Snips need this pin in two places, so 100,000 are used a year. Lengths run from under its upper end.

- Place 1, the handle pivot: two interleaved steel handles, 14.9 mm thick together, turn on it.
- Place 2, a blade tail: a 1.2 mm latch plate, a spring washer in a 0.8 mm gap, then a handle 13.2 mm wide. Inside the handle a 5.8 mm blade tail lies against the upper 1.6 mm cheek, with a spacer below it.
- All handle, blade and latch holes are 6 mm.
- Nothing may be pinched: handles, blade and latch keep turning after tightening.
- An M4 locknut, 5 mm high, and a 0.8 mm washer close the lower end.
- Blade load at place 2: up to 1,900 N sideways.
- The upper end is handled and rained on, and must not snag.

One length can serve both places: 1.2 + 0.8 + 13.2 = 15.2 mm. So the plain shoulder is 15.2 mm long, and the washer is clamped against its end, not against the handles. At the pivot this leaves 0.3 mm of play; at the blade the spring washer takes up the slack.

The shoulder is 5.88 mm thick, for a running fit in 6 mm holes. With the blade close to one cheek, 1,900 N loads it with about 4,800 N mm, or 240 MPa. Bolt steel 23MnB4 at class 10.9 has ample margin.

It is cold headed, with a rolled M4 end 7 mm long and an undercut that lets the washer seat squarely. The head is a smooth 9 mm dome, 3 mm high, with a cross recess. Nickel plating resists the rain.

The model, in FreeCAD:

```python
"""Link screw."""

import FreeCAD as App
import Part
from FreeCAD import Vector

SHEET_T = 1.6
CHANNEL_W = 10
HANDLE_W = CHANNEL_W + 2 * SHEET_T
LATCH_T = 1.2
WASHER_GAP = 0.8
HEAD_D, HEAD_RIM, HEAD_H = 9, 1, 3
CROSS_L, CROSS_W, CROSS_CORE, CROSS_DEPTH = 4.8, 1, 2.3, 2.2  # type H recess No. 2, with straight flanks
SHOULDER_D, THREAD_D, THREAD_L = 5.88, 4, 7  # M4
UNDERCUT_D, UNDERCUT_L = 3.1, 0.8
SHOULDER_L = HANDLE_W + WASHER_GAP + LATCH_T

DOME_H = HEAD_H - HEAD_RIM
DOME_R = ((HEAD_D / 2) ** 2 + DOME_H**2) / (2 * DOME_H)


def cross():
    def bar(length, width):
        corner = Vector(-length / 2, -width / 2, HEAD_H - CROSS_DEPTH)
        return Part.makeBox(length, width, CROSS_DEPTH + 1, corner)

    core = bar(CROSS_CORE, CROSS_CORE)
    core.rotate(Vector(0, 0, 0), Vector(0, 0, 1), 45)
    recess = bar(CROSS_L, CROSS_W).multiFuse([bar(CROSS_W, CROSS_L), core])
    return recess.removeSplitter()


dome = Part.makeSphere(DOME_R, Vector(0, 0, HEAD_H - DOME_R))
screw = Part.makeCylinder(HEAD_D / 2, HEAD_H + 1).common(dome)

z = 0
for d, length in [(SHOULDER_D, SHOULDER_L), (UNDERCUT_D, UNDERCUT_L), (THREAD_D, THREAD_L - UNDERCUT_L)]:
    z -= length
    screw = screw.fuse(Part.makeCylinder(d / 2, length, Vector(0, 0, z)))

tip = min(screw.Faces, key=lambda f: f.CenterOfMass.z)
screw = screw.makeChamfer(0.5, tip.Edges)

result = screw.cut(cross())
Part.show(result)
```
